- Job: body of a palm-sized indoor quadcopter. It carries everything, shields the propellers and stands on the floor.
- Datum: floor under the centre; x left, y aft, z up, mm.
- Motors: four, 6 diameter x 15, upright at (±23, ±23), shaft ends of the cans at z 18.2, leads from below.
- Propellers: 31 across, blades from z 19, tips up to z 21.
- Circuit board: underside z 20.2, two 1.4 screws at (0, ±18).
- Cell: 17 wide, 6.5 to 7.4 thick, 33 long; slides in from the front under the board. A foam block, 10 wide x 8.6 long x 5 high, presses it down.
- Camera mount: feet at x ±17, underside z 22.5; springing legs with inner faces at x ±18.5 and windows 2.2 wide, sill z 17.
- Load: 14.6 N down on one foot; wall knocks.
- Room: 95 x 95.
- 1,000 a year.

Thin guards that must survive knocks point to PP, and 1,000 frames a year to injection moulding in one piece. Each propeller gets a duct with a 0.85 mm wall and a flared lip, leaving 0.7 mm at the blade tips.

Three struts a duct hold a collar that grips the motor on two ribs 5.8 mm apart. Below it a U-shaped stirrup is the landing foot, open at the sides for the leads.

The 14.6 N foot load lands on a 1 mm side rib spanning about 14 mm between ducts. Made 7.75 mm deep, it sees about 5 MPa; at 2.8 mm it would see 7.7 times as much, too near yield or past it. Pegs over the window sills hold the camera mount down.

The cell runs in a tunnel that widens toward its front mouth, so a side core can draw out. Two straps carry it, a rib stops it, and a cup in the roof holds the foam. Two cored posts take the board's screws.

The part in build123d (millimetres):

```python
"""Frame."""

import math
from build123d import *

UP = (Align.CENTER, Align.CENTER, Align.MIN)
DRAFT, RIB_DRAFT = 1, 0.6  # of the mouldings; of their ribs, bores and the faces along a side core
TAPER, RIB_TAPER = math.tan(math.radians(DRAFT)), math.tan(math.radians(RIB_DRAFT))
ARM = 23
ROTORS = [("front left", 1, -1, -1, 15), ("front right", -1, -1, 1, 62), ("rear right", -1, 1, -1, 42), ("rear left", 1, 1, 1, 12)]
WALL = 0.85
DUCT_BORE_R, DUCT_LIP_R = 16.1, 18.2
DUCT_BOTTOM, DUCT_FLARE, DUCT_TOP = 14.2, 19.2, 22.5
LIP_ROUND = 0.55
LIP_Z = DUCT_TOP - LIP_ROUND  # the lip's widest line
STRUTS, STRUT_W, STRUT_H, STRUT_LEAN = 3, 1.15, 2.2, 0.7
GUSSET_H, GUSSET_AT_SOCKET, GUSSET_AT_DUCT = 1, 3, 7  # each strut deepens toward both ends
INNER_STRUT = 240  # in the rear left duct; the other ducts are its mirror images
NUB_R, NUB_H, NUB_SUNK = 1.4, 4, 0.35
FORK_AT, FORK_GAP, FORK_DROP = 7.5, 1.5, 1.5
SOCKET_BORE, SOCKET_R = 6.04, 4
GRIP_BORE, GUIDE_BORE, GRIP_CREST = (5.8, 5.8), (6, 6.15), (0.65, 0.1)
COLLAR_BOTTOM, COLLAR_TOP, BAND_R = 10.5, 17.6, 4.4
MOTOR_SEAT, SEAT_LEDGE = 3.2, 0.45
STIRRUP_TOP_W, STIRRUP_FOOT_W, FOOT_ROUND = 4.4, 3.6, 2.6
LEAD_IN = 0.3
RIB_T, RIB_BOTTOM, RIB_TOP = 1, DUCT_BOTTOM, 17
BUTTRESS_R = DUCT_LIP_R + 0.25  # where a rib rises to carry a duct's lip
POST_Y = 25.5 / math.sqrt(2)  # the 25.5 mm whoop board pattern, turned 45 degrees
POST_R, PILOT_D, PILOT_DEPTH = 1.6, 1.2, 4.9
SIDE_POST_X, SIDE_POST_R = 17, 1.5
SADDLE_L, SADDLE_TOP = 7, 22.35  # the side ribs are as deep as the ducts, and carry the camera mount
CRUSH_Y, CRUSH_W, CRUSH_H = 2.5, 0.8, 0.3  # two ridges on each saddle stand 0.15 into the camera mount's foot and press its sill against the peg
PEG_W, PEG_TIP_W, PEG_TIP, PEG_TIP_H = 2.2, 1.8, 20.2, 0.6
PEG_H = PEG_TIP_H + PEG_TIP - SIDE_POST_X - SIDE_POST_R  # its top is a ramp of 45 degrees
CROSS_RIB_Y, GUIDE_RIB_X = 12.8, 3.3
RAIL_X, RAIL_TOP, REST_L = 9.55, 19.2, 3  # two rails under the flight board, each with a rest
CAGE_HALF_W, CAGE_HALF_L, STRAP_W, STRAP_TOP = 8.7, 10.5, 5.5, 6.4
LEDGE_X, MOUTH_FLOOR, MOUTH_L = 5.6, 5.8, 1.2
WINDOW_HALF_L = CAGE_HALF_L - STRAP_W
STOP_W, STOP_BOTTOM = 7, 8  # the cell's end stop
PAD_TOP = 17
MOTOR_D = 6
BOARD_Z = 20.2


def turned(points):
    """A solid of revolution about z, from points (r, z)."""
    with BuildPart() as body:
        with BuildSketch(Plane.XZ):
            Polygon(*points, align=None)
        revolve(axis=Axis.Z)
    return body.part


def four(shape):
    """A shape of the rear left quarter and its three mirror images."""
    pair = [shape, shape.mirror(Plane.YZ)]
    return pair + [one.mirror(Plane.XZ) for one in pair]


def rib(start, end, bottom, top, parting=RIB_TOP):
    """An upright rib from start to end, drafted away from the parting."""
    run = Vector(*end) - Vector(*start)
    slope = RIB_TAPER * (1 if bottom < parting else -1)
    half = [(RIB_T / 2 + (z - parting) * slope, z) for z in (bottom, top)]
    with BuildPart() as body:
        with BuildSketch(Plane(start, x_dir=Vector(0, 0, 1).cross(run), z_dir=run)):
            Polygon(*half, *[(-w, z) for w, z in half[::-1]], align=None)
        extrude(amount=run.length)
    return body.part


def duct_room():
    """The air inside a duct, taken to the middle of its wall."""
    r = DUCT_BORE_R + WALL / 2
    return turned([(0, DUCT_BOTTOM), (r, DUCT_BOTTOM), (r, DUCT_FLARE), (r + 0.4, DUCT_FLARE + 1.6), (DUCT_LIP_R - LIP_ROUND, LIP_Z),
                   (DUCT_LIP_R - LIP_ROUND, DUCT_TOP + 1), (0, DUCT_TOP + 1)])


def under_lip():
    """What lies under a duct's lip, down to the top of the ribs."""
    return turned([(0, RIB_TOP - 1), (BUTTRESS_R, RIB_TOP - 1), (BUTTRESS_R, RIB_TOP), (DUCT_LIP_R, LIP_Z), (0, LIP_Z)])


def socket_rib(bore, mouth):
    """A rib in the motor's seat: its flanks are drafted and its top leads the can in."""
    with BuildPart() as grip:
        for z, inner, crest in ((MOTOR_SEAT - 1, bore[0] / 2, GRIP_CREST[0]), (COLLAR_TOP - 1, bore[1] / 2, GRIP_CREST[1]), (COLLAR_TOP - LEAD_IN, mouth + 0.05, GRIP_CREST[1])):
            with BuildSketch(Plane.XY.offset(z)):
                Polygon((inner, -crest / 2), (inner + 0.4, -crest / 2 - 0.4), (inner + 0.4, crest / 2 + 0.4), (inner, crest / 2), align=None)
        loft(ruled=True)
    return grip.part


def socket_room():
    """The motor's drafted bore with its ribs, the ledge that it stands on and the room for its leads."""
    r = SOCKET_BORE / 2
    mouth = r + (COLLAR_TOP - MOTOR_SEAT) * RIB_TAPER
    with BuildPart() as room:
        with BuildSketch(Plane.XZ) as section:
            Polygon((0, WALL), (r - SEAT_LEDGE, WALL), (r - SEAT_LEDGE, MOTOR_SEAT), (r, MOTOR_SEAT), (mouth, COLLAR_TOP - LEAD_IN),
                    (mouth + LEAD_IN, COLLAR_TOP), (0, COLLAR_TOP), align=None)
            fillet(section.vertices().group_by(Axis.Y)[0].sort_by(Axis.X)[-1], FOOT_ROUND - WALL)
        revolve(axis=Axis.Z)
        with BuildPart(mode=Mode.SUBTRACT):
            for bore, angle in ((GUIDE_BORE, 0), (GRIP_BORE, 90)):
                with PolarLocations(0, 2, angle):
                    add(socket_rib(bore, mouth))
    return room.part


def motor_socket():
    """A collar on a U-shaped stirrup, which is also the landing foot; open along x."""
    with BuildPart() as socket:
        with BuildSketch(Plane.XZ) as section:
            Polygon((0, 0), (SOCKET_R - DUCT_BOTTOM * TAPER, 0), (SOCKET_R, DUCT_BOTTOM), (BAND_R, DUCT_BOTTOM),
                    (BAND_R - (COLLAR_TOP - DUCT_BOTTOM) * TAPER, COLLAR_TOP), (0, COLLAR_TOP), align=None)
            fillet(section.vertices().group_by(Axis.Y)[0].sort_by(Axis.X)[-1], FOOT_ROUND)
            fillet(section.vertices().group_by(Axis.Y)[-1].sort_by(Axis.X)[-1], LIP_ROUND)
        revolve(axis=Axis.Z)
        with BuildSketch(Plane.XZ):
            Polygon((STIRRUP_FOOT_W / 2, -1), (MOTOR_D, -1), (MOTOR_D, COLLAR_BOTTOM), (STIRRUP_TOP_W / 2, COLLAR_BOTTOM), align=None)
            mirror(about=Plane.YZ)
        extrude(amount=MOTOR_D, both=True, mode=Mode.SUBTRACT)
    return socket.part


def duct_unit():
    """The rear left duct with its struts and motor socket, about its own axis."""
    with BuildPart() as strut:
        with BuildSketch(Plane.YZ.offset(SOCKET_R - WALL)):
            low, high = -(STRUT_W + STRUT_LEAN) / 2, (STRUT_W + STRUT_LEAN) / 2
            Polygon((low, DUCT_BOTTOM), (low + STRUT_W, DUCT_BOTTOM), (high, DUCT_BOTTOM + STRUT_H), (high - STRUT_W, DUCT_BOTTOM + STRUT_H), align=None)
        extrude(amount=DUCT_BORE_R)
        with BuildSketch(Plane.XZ.offset(-high)):
            top = DUCT_BOTTOM + STRUT_H
            Polygon((SOCKET_R - WALL, top), (BAND_R + GUSSET_AT_SOCKET, top), (SOCKET_R, top + GUSSET_H), (SOCKET_R - WALL, top + GUSSET_H), align=None)
            Polygon((DUCT_BORE_R - GUSSET_AT_DUCT, top), (DUCT_LIP_R, top), (DUCT_LIP_R, top + GUSSET_H), (DUCT_BORE_R - NUB_R, top + GUSSET_H), align=None)
        extrude(amount=STRUT_W)
        with Locations((DUCT_BORE_R + NUB_SUNK, 0, DUCT_BOTTOM)):  # a nub spreads the strut's load into the wall
            nub = Cone(NUB_R, NUB_R - 0.2, NUB_H, align=UP, mode=Mode.PRIVATE)
        add(nub.fillet(NUB_R - 0.4, nub.edges().group_by(Axis.Z)[-1]))
        add(duct_room(), mode=Mode.INTERSECT)
    with BuildPart() as fork:  # holds the motor's leads under the inner strut
        with BuildSketch(Plane.YZ.offset(FORK_AT)):
            half, tip, shoulder = FORK_GAP / 2 + WALL, DUCT_BOTTOM - FORK_DROP, DUCT_BOTTOM + WALL / 2
            Polygon((-half, tip), (half, tip), (half, shoulder), (high, DUCT_BOTTOM + STRUT_H), (high - STRUT_W, DUCT_BOTTOM + STRUT_H), (-half, shoulder), align=None)
            with Locations((0, tip)):
                Rectangle(FORK_GAP, FORK_DROP, align=(Align.CENTER, Align.MIN), mode=Mode.SUBTRACT)
        extrude(amount=RIB_T)
    with BuildPart() as unit:
        with BuildSketch(Plane.XZ):
            with BuildLine():
                throat = DUCT_BORE_R + (DUCT_FLARE - DUCT_BOTTOM) * TAPER
                Polyline((throat, DUCT_FLARE), (DUCT_BORE_R, DUCT_BOTTOM), (DUCT_BORE_R + WALL, DUCT_BOTTOM), (throat + WALL, DUCT_FLARE))
                TangentArc((throat + WALL, DUCT_FLARE), (DUCT_LIP_R, LIP_Z), tangent=(TAPER, 1))
                RadiusArc((DUCT_LIP_R, LIP_Z), (DUCT_LIP_R - LIP_ROUND, DUCT_TOP), -LIP_ROUND)
                TangentArc((throat, DUCT_FLARE), (DUCT_LIP_R - LIP_ROUND, DUCT_TOP), tangent=(TAPER, 1))
            make_face()
        revolve(axis=Axis.Z)
        with PolarLocations(0, STRUTS):
            add(strut.part)
        with PolarLocations(0, 1, INNER_STRUT):
            add(motor_socket())
            add(fork.part)
            add(socket_room(), mode=Mode.SUBTRACT)
    return unit.part


def tapered(half_w, half_l, bottom, top):
    """A block about the z axis that narrows upward."""
    with BuildPart() as block:
        with BuildSketch(Plane.XY.offset(bottom)):
            Rectangle(2 * half_w, 2 * half_l)
        extrude(amount=top - bottom, taper=DRAFT)
    return block.part


def cage_span():
    """The length of the battery cage, drafted toward its floor."""
    half = [(CAGE_HALF_L + (z - RIB_TOP) * TAPER, z) for z in (0, DUCT_TOP)]
    with BuildPart() as span:
        with BuildSketch(Plane.YZ):
            Polygon(*half, *[(-y, z) for y, z in half[::-1]], align=None)
        extrude(amount=ARM, both=True)
    return span.part


def cage_floor(y):
    """The height of the straps' tops, which fall toward the mouth by their draft."""
    return STRAP_TOP + y * RIB_TAPER


def cell_tunnel(front=-POST_Y):
    """The cell's way through the cage: it opens toward its mouth, where floor and walls have a lead-in."""
    rear, mouth, throat = CAGE_HALF_L, -CAGE_HALF_L, MOUTH_L - CAGE_HALF_L
    wide = CAGE_HALF_W + (rear - throat) * RIB_TAPER
    half = [(CAGE_HALF_W, rear), (wide, throat), (wide + LEAD_IN, mouth), (wide + LEAD_IN, front)]
    with BuildPart() as tunnel:
        with BuildSketch(Plane.YZ):
            Polygon((front, MOUTH_FLOOR), (mouth, MOUTH_FLOOR), (throat, cage_floor(throat)), (rear, cage_floor(rear)),
                    (rear, RIB_BOTTOM - (rear - mouth) * RIB_TAPER), (mouth, RIB_BOTTOM), (front, RIB_BOTTOM), align=None)
        extrude(amount=ARM, both=True)
        with BuildSketch():
            Polygon(*half[::-1], *[(-x, y) for x, y in half], align=None)
        extrude(amount=RIB_TOP, mode=Mode.INTERSECT)
    return tunnel.part


def cage_window():
    """The opening between the straps, up to the rim of the pad's cup."""
    half = [(WINDOW_HALF_L + (RIB_BOTTOM - z) * TAPER, z) for z in (0, RIB_BOTTOM)]
    with BuildPart() as window:
        with BuildSketch(Plane.YZ):
            Polygon(*half, *[(-y, z) for y, z in half[::-1]], align=None)
        extrude(amount=LEDGE_X, both=True)
    return window.part


def pad_room():
    """The inside of the cup: at its rim 0.25 a side narrower and 0.15 a side shorter than the pad."""
    return tapered(LEDGE_X - WALL, WINDOW_HALF_L - WALL, RIB_BOTTOM, PAD_TOP)


def battery_cage():
    """Two side walls with their ledges, two straps under the cell, and the pad's cup over it."""
    floor, ledge = STRAP_TOP - RIB_T, RIB_BOTTOM + WALL
    outside = [(RAIL_X + RIB_T / 2 - (RIB_TOP - z) * RIB_TAPER, z) for z in (floor, RIB_TOP)]
    inside = [(RAIL_X - RIB_T / 2 - (RIB_TOP - z) * RIB_TAPER, z) for z in (RIB_TOP, ledge)] + [(LEDGE_X, ledge), (LEDGE_X, STRAP_TOP + RIB_T)]
    with BuildPart() as cage:
        with BuildSketch(Plane.XZ) as section:
            Polygon(*outside, *inside, *[(-x, z) for x, z in (outside + inside)[::-1]], align=None)
            fillet(section.vertices().group_by(Axis.Y)[0], WALL)
        extrude(amount=CAGE_HALF_L, both=True)
        add(cage_span(), mode=Mode.INTERSECT)
        add(cell_tunnel(), mode=Mode.SUBTRACT)
        add(cage_window(), mode=Mode.SUBTRACT)
        add(tapered(LEDGE_X - WALL + RIB_T, WINDOW_HALF_L, RIB_BOTTOM, PAD_TOP + RIB_T))
        add(rib((-RAIL_X, 0), (RAIL_X, 0), ledge, RIB_TOP, parting=ledge))
        add(pad_room(), mode=Mode.SUBTRACT)
    return cage.part


def post(radius, top):
    """A screw post that is widest at the top of the ribs."""
    return turned([(0, RIB_BOTTOM), (radius - (RIB_TOP - RIB_BOTTOM) * TAPER, RIB_BOTTOM), (radius, RIB_TOP), (radius - (top - RIB_TOP) * TAPER, top), (0, top)])


def pilot(top):
    """The hole that cores a post, with a lead-in; in the board's posts a self-tapping screw cuts its thread in it."""
    r = PILOT_D / 2
    return turned([(0, top - PILOT_DEPTH), (r - PILOT_DEPTH * TAPER, top - PILOT_DEPTH), (r, top - LEAD_IN), (r + LEAD_IN / 2, top), (0, top)])


POSTS = [((0, side * POST_Y), POST_R, BOARD_Z) for side in (-1, 1)] + [((side * SIDE_POST_X, 0), SIDE_POST_R, SADDLE_TOP) for side in (-1, 1)]
DUCT_CENTRES = [(sx * ARM, sy * ARM) for _, sx, sy, _, _ in ROTORS]

with BuildPart() as web:  # the ribs between the ducts
    for side in (-1, 1):
        add(rib((-ARM / 2, side * POST_Y), (ARM / 2, side * POST_Y), RIB_BOTTOM, LIP_Z))
        add(rib((-ARM / 2, side * CROSS_RIB_Y), (ARM / 2, side * CROSS_RIB_Y), RIB_BOTTOM, LIP_Z))
        add(rib((side * SIDE_POST_X, -ARM / 2), (side * SIDE_POST_X, ARM / 2), RIB_BOTTOM, LIP_Z))
        add(rib((side * RAIL_X, -CROSS_RIB_Y), (side * RAIL_X, CROSS_RIB_Y), RIB_BOTTOM, LIP_Z))
        add(rib((side * RAIL_X, 0), (side * SIDE_POST_X, 0), RIB_BOTTOM, LIP_Z))
    with BuildPart(mode=Mode.SUBTRACT):  # they stay high only where they carry a lip
        with Locations((0, 0, RIB_TOP)):
            Box(2 * ARM, 2 * ARM, DUCT_TOP, align=UP)
        with Locations(*DUCT_CENTRES):
            add(under_lip(), mode=Mode.SUBTRACT)
    for side in (-1, 1):
        add(rib((side * SIDE_POST_X, -ARM / 2), (side * SIDE_POST_X, ARM / 2), RIB_TOP, LIP_Z))
        add(rib((side * SIDE_POST_X, -SADDLE_L / 2), (side * SIDE_POST_X, SADDLE_L / 2), RIB_TOP, SADDLE_TOP))
        add(rib((side * RAIL_X, -CROSS_RIB_Y), (side * RAIL_X, CROSS_RIB_Y), RIB_TOP, RAIL_TOP))
        add(rib((-ARM / 2, side * POST_Y), (ARM / 2, side * POST_Y), RIB_TOP, RAIL_TOP))
    with Locations(*DUCT_CENTRES):
        add(duct_room(), mode=Mode.SUBTRACT)
with BuildPart() as catch:  # the camera mount's leg rides down the peg's ramp and snaps under its flat underside
    face = SIDE_POST_X + SIDE_POST_R
    with BuildSketch(Plane.XZ):
        Polygon((SIDE_POST_X, RIB_TOP), (PEG_TIP, RIB_TOP), (PEG_TIP, RIB_TOP + PEG_TIP_H), (face, RIB_TOP + PEG_H), (SIDE_POST_X, RIB_TOP + PEG_H), align=None)
    extrude(amount=PEG_W, both=True)
    with BuildSketch(Plane.XY.offset(RIB_TOP)):  # its flanks centre the leg
        half = [(SIDE_POST_X, PEG_W / 2), (face, PEG_W / 2), (PEG_TIP, PEG_TIP_W / 2)]
        Polygon(*[(x, -y) for x, y in half], *half[::-1], align=None)
    extrude(amount=PEG_H, mode=Mode.INTERSECT)
    with BuildSketch(Plane.YZ.offset(SIDE_POST_X)):
        with Locations(*[(side * CRUSH_Y, SADDLE_TOP) for side in (-1, 1)]):
            Polygon((-CRUSH_W / 2, 0), (CRUSH_W / 2, 0), (0, CRUSH_H), align=None)
    extrude(amount=CRUSH_W / 2, both=True)
    mirror(about=Plane.YZ)
with BuildPart() as frame:
    add(web.part)
    add(four(duct_unit().moved(Location((ARM, ARM)))))
    add(battery_cage())
    add(rib((-STOP_W / 2, POST_Y), (STOP_W / 2, POST_Y), STOP_BOTTOM, RIB_TOP))
    for side in (-1, 1):
        add(rib((side * GUIDE_RIB_X, -POST_Y), (side * GUIDE_RIB_X, -CAGE_HALF_L), RIB_BOTTOM, RIB_TOP))  # leads the cell to the ledges
        add(rib((side * RAIL_X, -REST_L / 2), (side * RAIL_X, REST_L / 2), RIB_TOP, BOARD_Z))
    add(catch.part)
    for place, radius, top in POSTS:
        with Locations(place):
            add(post(radius, top))
            add(pilot(top), mode=Mode.SUBTRACT)

result = frame.part
```
